Between its wheels, the rubber track of our slope mower can wander sideways in a turn. Design the skid that stops it, standing on edge between the track's two rows of lugs.

Take the datum midway between the two 16 mm cross tubes that carry the skid; they are 84 mm apart along the track. The track's inner face runs 75 mm below. Its lugs stand 24 mm tall, with 30 mm between the rows at the root and 36 mm at the tips. At tube height a wheel can come within 75 mm of the datum on one side and 88 mm on the other. The roof of the track beam is 35 mm above.

Worst case, one skid takes 1,200 N sideways at its lower edge. Expect mud, grit and wet grass. We need 1,200 a year.

The skid must reach down among the lugs without rubbing on the belt. I set its lower edge 62 mm below the tubes: 11 mm deep between the lugs and 13 mm clear of the belt.

A flat plate does this, laser cut from 8 mm S355. The side load bends it most across the two tube holes, where about 89 mm of width remains: 1,200 × 62/(89 × 8²/6) = 78 MPa, well below yield. The plate leaves over 12 mm to the lugs on each side, so it touches only when the track strays.

The lower edge is flat for the middle 82 mm, then rises toward each end, so that an arriving lug is led in and not caught. All corners are rounded to 8 mm. The widest points are 67 mm from the middle, inside the room between the wheels. The holes are 16.3 mm, a slip fit on the tubes, which are then welded in.

CAD program (CadQuery, mm):

```python
"""Track guide."""

import cadquery as cq

GUIDE_SPAN = 84
GUIDE_T = 8
GUIDE_SPACER = (16, 2.5)  # diameter, wall

# A skid between the rows of guide lugs that keeps the track on in a turn
guide = (
    cq.Workplane("XY")
    .polyline([(-58, 17), (-68, -42), (-44, -62), (44, -62), (68, -42), (58, 17)])
    .close()
    .extrude(GUIDE_T)
    .edges("|Z")
    .fillet(8)
    .faces(">Z")
    .workplane(origin=(0, 0, GUIDE_T))
    .pushPoints([(-GUIDE_SPAN / 2, 0), (GUIDE_SPAN / 2, 0)])
    .hole(GUIDE_SPACER[0] + 2 * 0.15)
)

result = guide
```
